- Job: last stop for the turning base of a robot arm. A cast lug on the shoulder strikes it at either end of travel.
- It stands upright in a reamed 14 H7 socket, 27 mm deep, 118 mm from the turning axis. Datum: the socket's mouth.
- An M4 set screw enters the socket from the side, 3.5 mm above its floor.
- Above the mouth is an open well, 27 mm across and 10.5 mm deep.
- The lug's underside passes 19.5 mm above the mouth. Other parts sweep past at 29.5 mm and must stay clear.
- Pressed by the motor at its peak, 178 N m about the axis, it must stay straight.
- A loaded run-in at full speed brings about 130 J. Lug and socket bear 12 kN. The stop may be spoiled, and is then replaced on site.
- 800 a year.

The stop has two duties: stay elastic under the motor, and give way before the castings do. A plain pin of soft S355 does both.

It is 13.95 mm across, a sliding fit in the socket, and 55 mm long: 27 in the socket and 28 above. That overlaps the lug by 8.5 mm and stays under the parts that sweep past.

- Motor: 178 / 0.118 = 1.5 kN at 23 mm gives 35 N m, or 131 MPa. It stays straight.
- Run-in: strained to its full strength, the pin resists with 13.95³ / 6 × 500 MPa = 226 N m. At the lug's lower edge that is 226 / 0.0195 = 11.6 kN, just under what the castings bear. S355 may have up to 630 MPa, which would give 14.6 kN, so the bar's strength must be checked.
- 130 J / 226 N m = 0.58 rad, so it bends by about 33°.

Hardening would raise the force on the castings, so the steel is left soft. It is turned from bar and zinc-plated. A 0.5 mm chamfer leads it into the socket; the top has 1 mm. With no flat or groove, it can be fitted at any angle.

The part in OpenSCAD (millimetres):

```openscad
/*
J1 stop, upright: z = 0 is its lower end, and the socket's mouth lies at z = 27.

STOP_TOP and STOP_MOUTH are heights above the foot of the robot's base.
*/

$fn = 96;

LEAD_IN = 0.5;
STOP_D = 14;
STOP_TOP = 190;
STOP_MOUTH = 162;
STOP_SOCKET = 27;
STOP_PLAY = 0.05;


module j1_stop() {
    r = (STOP_D - STOP_PLAY) / 2;
    length = STOP_TOP - STOP_MOUTH + STOP_SOCKET;
    rotate_extrude()
        polygon([[0, 0], [r - LEAD_IN, 0], [r, LEAD_IN], [r, length - 1], [r - 1, length], [0, length]]);
}


j1_stop();
```
